Two ABS shell halves, 3 mm thick, form a robot's arm and meet edge to edge; this part backs their long seam from inside, under the forearm and up behind the elbow, so that it can be bonded, filled and painted without cracking. In the seam's plane, the shells' outer face passes through (y, z) = (-216, 836), (-102, 814), (-41, 808), (9, 820), (27, 857), (29, 906), (35, 1038) and (40, 1115) mm. Drain holes of 6 mm lie 10.5 mm to each side of the seam at y = -38 and must stay open. Knocks on the arm are the only load, and 600 are needed a year.

ABS bonds to the shells with the same adhesive and moves with them in heat, so the strip is ABS too, laser-cut flat and bent hot over a form.

The drains set the width. Their inner edges are 7.5 mm from the seam, so a 14 mm strip leaves each one open by 0.5 mm and still gives 7 mm of lap on each half. At 2 mm thick it bends easily and stays stiff enough to guide the second half into line once it is glued into the first.

I use 18 straight runs with wide bends between them, about 520 mm in all, which follow the seam closely. The strip is flat across its width while the shells are hollow, so it lies nearest at its edges. Most of its length has 0.25 mm there for adhesive, but the bends leave next to nothing round the elbow, and near the shoulder the half toward the body is flatter and leaves up to about 0.9 mm. The middle has about 1 mm, so the adhesive must be a gap-filling one.

CAD program (CadQuery, mm):

```python
"""Elbow strip. Its x is the y of the seam's points in the brief, z is the same, and the seam lies on y = 0."""

import math
import cadquery as cq

SIDES = (1, -1)  # left, right
BODY_WALL = 3
DRAFT = 2  # degrees by which a half shell leans in from its seam
STRIP_T = 2
BACK, LEFT, RIGHT = 90, 0, 180  # angles round a section
ARM_ROWS = [(-346, 869, -346, 859, 6, 6, 2), (-346, 880, -346, 845, 22, 22, 2.3), (-322, 884, -322, 836, 33, 33, 2.5), (-270, 884, -270, 837, 33, 33, 2.5),
            (-220, 884, -220, 838, 25, 25, 2.3), (-170, 883, -170, 829, 27, 27, 2.3), (-100, 883, -100, 813, 31, 31, 2.3), (-68, 884, -40, 806, 32, 32, 2.3),
            (-55, 887, 16, 814, 33, 33, 2.3), (-51, 897, 29, 855, 32, 32, 2.3), (-51, 915, 29, 905, 32, 32, 2.3), (-53, 960, 31, 960, 32, 35, 2.3),
            (-63, 1040, 35, 1040, 33, 48, 2.3), (-69, 1105, 41, 1105, 34, 64, 2.3), (-66, 1143, 38, 1143, 32, 70, 2.3), (-42, 1162, 14, 1162, 14, 60, 2.2),
            (-22, 1162, -6, 1162, 6, 45, 2)]


def bent(rows):
    """A cage from rows that give the front and the back point."""
    return tuple((y0, z0, (y0 + y1) / 2, (z0 + z1) / 2, y1, z1, half, n, n) for y0, z0, y1, z1, half, n in rows)


ARM_OUTSIDE = bent([(*r[:5], r[6]) for r in ARM_ROWS])


def blend(cage, t):
    """The row at t (0 to 1) on the cubic B-spline that the cage controls."""
    knots = [0] * 3 + list(range(len(cage) - 2)) + [len(cage) - 3] * 3
    t *= len(cage) - 3
    k = min(max(int(t), 0), len(cage) - 4)
    rows = cage[k:k + 4]
    for depth in (1, 2, 3):
        shares = [(t - knots[k + j]) / (knots[k + j + 4 - depth] - knots[k + j]) for j in range(depth, 4)]
        rows = [[u + (v - u) * share for u, v in zip(a, b)] for a, b, share in zip(rows, rows[1:], shares)]
    return rows[0]


def skin_point(cage, t, angle, inset=0.0, side=None):
    """The point at t along the body and at an angle round it, inset along the normal. side: the half whose draft it has."""
    if inset:
        round_it = skin_point(cage, t, angle + 0.5, 0, side) - skin_point(cage, t, angle - 0.5, 0, side)
        along_it = skin_point(cage, t + 1e-4, angle, 0, side) - skin_point(cage, t - 1e-4, angle, 0, side)
        return skin_point(cage, t, angle, 0, side) - round_it.cross(along_it).normalized() * inset
    y0, z0, y1, z1, y2, z2, half, n_front, n_back = blend(cage, t)
    c, s = math.cos(math.radians(angle)), math.sin(math.radians(angle))
    n = n_back if s > 0 else n_front
    r = (abs(c) ** n + abs(s) ** n) ** (-1 / n)
    u, v, length = r * c, r * s, math.hypot(y2 - y0, z2 - z0) / 2
    lean = math.tan(math.radians(DRAFT)) * (abs(v) if side is None else r * math.cos(math.radians(angle - side)))
    u, v = (u, v * (1 - lean * half / length)) if side in (LEFT, RIGHT) else (u * (1 - lean * length / half), v)
    y, z = (mid + v * (back - front) / 2 + v * v * ((back + front) / 2 - mid) for front, mid, back in ((y0, y1, y2), (z0, z1, z2)))
    return cq.Vector(half * u, y, z)


def solve(error, low, high):
    """Where error() changes its sign between low and high."""
    for _ in range(30):
        mid = (low + high) / 2
        low, high = (mid, high) if (error(mid) > 0) == (error(low) > 0) else (low, mid)
    return low


def strip(points, t, radii):
    """The section of a bent sheet on the XZ plane, from the corners of its mid line. radii: inside its bends."""
    ways = [(b - a).normalized() for a, b in zip(points, points[1:])]
    offsets = [cq.Vector(0, 0, 1).cross(way) * (t / 2) for way in ways]
    bends = []
    for corner, before, after, inside in zip(points[1:], ways, ways[1:], radii):
        setback = (inside + t / 2) * math.tan(before.getAngle(after) / 2)
        bends.append((corner - before * setback, corner + after * setback))
    arcs = list(zip(bends, offsets, offsets[1:]))

    first, last = points[0] - offsets[0], points[-1] - offsets[-1]
    section = cq.Workplane("XZ").moveTo(first.x, first.y)
    for (start, end), before, after in arcs:
        p, q = start - before, end - after
        section = section.lineTo(p.x, p.y).tangentArcPoint((q.x, q.y), relative=False)
    section = section.lineTo(last.x, last.y)

    first, last = points[0] + offsets[0], points[-1] + offsets[-1]
    section = section.lineTo(last.x, last.y)
    for (start, end), before, after in reversed(arcs):
        p, q = end + after, start + before
        section = section.lineTo(p.x, p.y).tangentArcPoint((q.x, q.y), relative=False)
    return section.lineTo(first.x, first.y).close()


ELBOW_STRIP = (ARM_OUTSIDE, BACK, (0.22, 0.88), 18, BODY_WALL, 0.25, 14)


def behind_seam(cage, t, seam, wall, bond, width):
    """The middle of a strip whose edges lie a bond line inside both halves, in the seam's plane."""
    at = skin_point(cage, t, seam, wall, (seam + 90) % 360)
    across = cq.Vector(-math.sin(math.radians(seam)), math.cos(math.radians(seam)), 0)
    inward = skin_point(cage, t, seam, wall + 1) - skin_point(cage, t, seam, wall)
    inward, sink = (inward - across * inward.dot(across)).normalized(), []
    for way in SIDES:
        def beside(angle):
            return skin_point(cage, t, angle, wall, (seam + 90 * way) % 360) - at
        sink.append(beside(solve(lambda angle: way * beside(angle).dot(across) - width / 2, seam, seam + 60 * way)).dot(inward))
    p = at + inward * (max(sink) + bond + STRIP_T / 2)
    return cq.Vector(p.y, p.z, 0)


def strip_line():
    """The corners of a strip's mid line, and the radii of its bends: each is as wide as the runs beside it allow."""
    cage, seam, (start, end), runs, *sizes = ELBOW_STRIP
    on = [behind_seam(cage, start + (end - start) * k / runs, seam, *sizes) for k in range(runs + 1)]
    line = [on[0], *[b + (b * 2 - a - c) * (1 / 8) for a, b, c in zip(on, on[1:], on[2:])], on[-1]]
    return line, [math.floor((min((b - a).Length, (c - b).Length) / 2 - STRIP_T) / math.tan((b - a).getAngle(c - b) / 2))
                  for a, b, c in zip(line, line[1:], line[2:])]


def seam_strip():
    """It is bonded into one half first, and guides the other."""
    line, radii = strip_line()
    return strip(line, STRIP_T, radii).extrude(ELBOW_STRIP[-1] / 2, both=True)


result = seam_strip()
```
